A traction power module stands on a cast aluminium baseplate, 100 x 140 x 4 mm, bolted to a liquid cooler. This insert lies inside the casting and holds down its thermal expansion. Positions are in mm from the middle of the cooler face: x across, y along.

- Baseplate to expand by about 9 ppm/K and not bow.
- Two substrates, 85 mm wide, expand by 7 ppm/K. Each is soldered on over 82 x 45.5 mm, centred at y=±24.5, on unbroken aluminium.
- 80 K swings, 100,000 times; 2,000 W passes through to the cooler.
- The melt is pressed in at 70 MPa. The die must hold the insert in place.
- Both faces are machined, the cooler face convex by 0.1 mm along its length.
- Ordinary drills then make four 7 mm holes at (±43, ±63.5), four countersunk to 6.9 mm at (±22.5, ±62) and two of 3 mm at (0, ±63).
- 20,000 a year.

The insert must bring aluminium, at 23 ppm/K, down to about 9. I press it from SiC powder and fire it only until the grains hold together, so its pores stay open and the melt fills them. The end of a substrate then slides 42.5 x 2e-6 x 80 = 0.007 mm against the base, where plain aluminium would give 0.054 mm.

- **Plate:** 94 x 134 x 3 mm, in the middle of the thickness. The aluminium skins are 0.5 mm above and 0.4 to 0.5 mm below, nearly alike, so they hardly bow the base.
- **Notches:** four at the corners and three in each end keep every hole in plain aluminium. The core stays 4.5 mm from the 7 mm holes and 2 mm from the countersinks.
- **Pips:** nine a side, 3 mm across, are there for the die to clamp the core. The die leaves stock on both faces for machining, 0.5 mm on each, which I ask of the baseplate's designer. Pips that ended at the finished faces would stop that far short of the die and the core would lie loose, so they are 5 mm from end to end. A diamond cutter then takes them down flush with the faces. The middle row stands in the 3.5 mm lane between the solder areas, the others beyond them.
- **Edges:** rounded by 1 mm, as sharp ones would crumble after so light a firing.

CAD program (CadQuery, mm):

```python
"""Base core."""

import cadquery as cq

BASE_T = 4
STOCK = 0.5  # on each face of the casting, for machining
FIX_GRID = (86, 127)
CORE, CORE_R, SKIN = (94, 134), 3, 0.5  # AlSiC between two like skins: the plate expands as the substrates do
FIX_NOTCH, END_NOTCH = 16, 11  # in the core, so that all holes lie in plain aluminium
PIP_D, PIP_GRID = 3, (30, 52, 3, 3)  # the die clamps the core by these, beside the substrates; they reach through the stock and are cut flush with the finished faces
EDGE_R = 1
TAB_PITCH = 22.5
OUTER_ROW = 62
NEST_GRID = (TAB_PITCH, 2 * OUTER_ROW, 3, 2)


def level(z):
    return cq.Workplane("XY", origin=(0, 0, z))


core_t = BASE_T - 2 * SKIN
fix_notches = level(SKIN).rarray(*FIX_GRID, 2, 2).rect(FIX_NOTCH, FIX_NOTCH).extrude(core_t)
end_notches = level(SKIN).rarray(*NEST_GRID).rect(END_NOTCH, END_NOTCH).extrude(core_t)
pips = level(-STOCK).rarray(*PIP_GRID).circle(PIP_D / 2).extrude(BASE_T + 2 * STOCK)

core = (
    level(SKIN)
    .rect(*CORE)
    .extrude(core_t)
    .cut(fix_notches)
    .cut(end_notches)
    .edges("|Z")
    .fillet(CORE_R)
    .faces("<Z or >Z")
    .edges()
    .fillet(EDGE_R)
    .union(pips)
)

result = core
```
